A small gear on a motor shaft drives the first reduction in a delivery cart's wheel drive.

- Reduction 7.5:1 at 76.5 mm between shafts; the large gear will be cut to match and is 8 mm wide
- Shaft 8 mm, with a 2 × 2 × 8 mm parallel key
- It sits between a shoulder and a circlip, 10 mm apart
- 0.5 N m continuous, 1.4 N m peak, both ways, at up to 3,870 rpm
- Runs in grease, 13 hours a day
- Must come off the shaft for service
- Quantity: 80 a year

Ratio and shaft distance fix the pitch diameter at 2 × 76.5 / 8.5 = 18 mm. Module 1 gives 18 teeth. Module 1.5 would give 12, which hobbing undercuts, and a finer module would only thin the teeth.

At peak torque the teeth carry 1.4 / 0.009 = 156 N. Bending is light at that force, but each pinion tooth meets the gear 7.5 times as often as a gear tooth does. So I hob it from 16MnCr5 and case-harden it against wear, then grind the bore true.

The pinion fills the 10 mm between shoulder and circlip, so it overlaps the 8 mm gear by 1 mm at each end and small axial errors cost no contact. The keyway lies under a tooth, with 2.65 mm of steel between its corners and the root circle. The teeth are thinned by 0.08 mm for backlash.

The model, in build123d:

```python
"""Motor pinion."""

import math
from build123d import *

def sin(degrees):
    return math.sin(math.radians(degrees))


def cos(degrees):
    return math.cos(math.radians(degrees))


def tan(degrees):
    return math.tan(math.radians(degrees))


def polar(r, degrees):
    return Vector(r * cos(degrees), r * sin(degrees))


def zone(x0, x1, y0, y1, z0, z1):
    return Solid.make_box(x1 - x0, y1 - y0, z1 - z0, Plane((x0, y0, z0)))


def turned(*steps, mode=Mode.ADD):
    """Revolves a run of (diameter, z) corners about z; a third number chamfers the corner."""
    corners = [Vector(0, steps[0][1]), *[Vector(d / 2, z) for d, z, *_ in steps], Vector(0, steps[-1][1])]
    points = [corners[0]]
    for before, corner, after, step in zip(corners, corners[1:], corners[2:], steps):
        points += [corner + (end - corner).normalized() * step[2] for end in (before, after)] if step[2:] else [corner]
    section = Face(Wire.make_polygon([(p.X, 0, p.Y) for p in [*points, corners[-1]]]))
    revolve(section, Axis.Z, mode=mode)


FIRST_MODULE = 1
PINION_TEETH = 18
BACKLASH = 0.08  # on each gear
KEYS = {8: (2, 8, 1.2, 1), 12: (4, 10, 2.5, 1.8), 16: (5, 16, 3, 2.3), 20: (6, 14, 3.5, 2.8)}  # DIN 6885 by shaft: width, length, depth in shaft and hub
PINION_Z = (12, 22)


def gear_outline(module, teeth):
    """Involute teeth of 20 degrees, one of them on +x."""
    pitch = module * teeth / 2
    base, root, tip = pitch * cos(20), pitch - 1.25 * module, pitch + module

    def half(r):
        roll = math.acos(base / max(r, base))
        return math.degrees((math.pi * module / 2 - BACKLASH) / (2 * pitch) + tan(20) - math.radians(20) - math.tan(roll) + roll)

    start = max(base, root + 0.35 * module)
    foot = min(half(start) + math.degrees(0.35 * module / root), 175 / teeth)
    flank = [(r, half(r)) for r in (start, (start + pitch) / 2, pitch, (pitch + tip) / 2, tip)]
    with BuildLine() as tooth:
        points = [polar(r, off) for r, off in flank]
        curve = Spline(*points)
        TangentArc(points[0], polar(root, foot), tangent=-(curve % 0))
        mirror(about=Plane.XZ)
        Line(polar(tip, -half(tip)), polar(tip, half(tip)))
        Line(polar(root, foot), polar(root, 360 / teeth - foot))
    return Face(Wire([edge.rotate(Axis.Z, 360 * k / teeth) for k in range(teeth) for edge in tooth.edges()]))


def cut_teeth(module, teeth, z):
    """Takes the gaps out of a blank that is turned to the tips' diameter."""
    gaps = Face.make_rect(300, 300) - gear_outline(module, teeth)
    extrude(Pos(0, 0, z[0]) * gaps, amount=z[1] - z[0], dir=(0, 0, 1), mode=Mode.SUBTRACT)


def tip_d(module, teeth):
    return module * (teeth + 2)


def keyed_bore(shaft, z0, z1):
    width, _, _, depth = KEYS[shaft]
    turned((shaft + 1, z0), (shaft, z0 + 0.5), (shaft, z1 - 0.5), (shaft + 1, z1), mode=Mode.SUBTRACT)
    add(zone(0, shaft / 2 + depth, -width / 2, width / 2, z0, z1), mode=Mode.SUBTRACT)


d = tip_d(FIRST_MODULE, PINION_TEETH)
with BuildPart() as pinion:
    turned((d, PINION_Z[0]), (d, PINION_Z[1]))
    cut_teeth(FIRST_MODULE, PINION_TEETH, PINION_Z)
    keyed_bore(8, *PINION_Z)

result = pinion.part
```
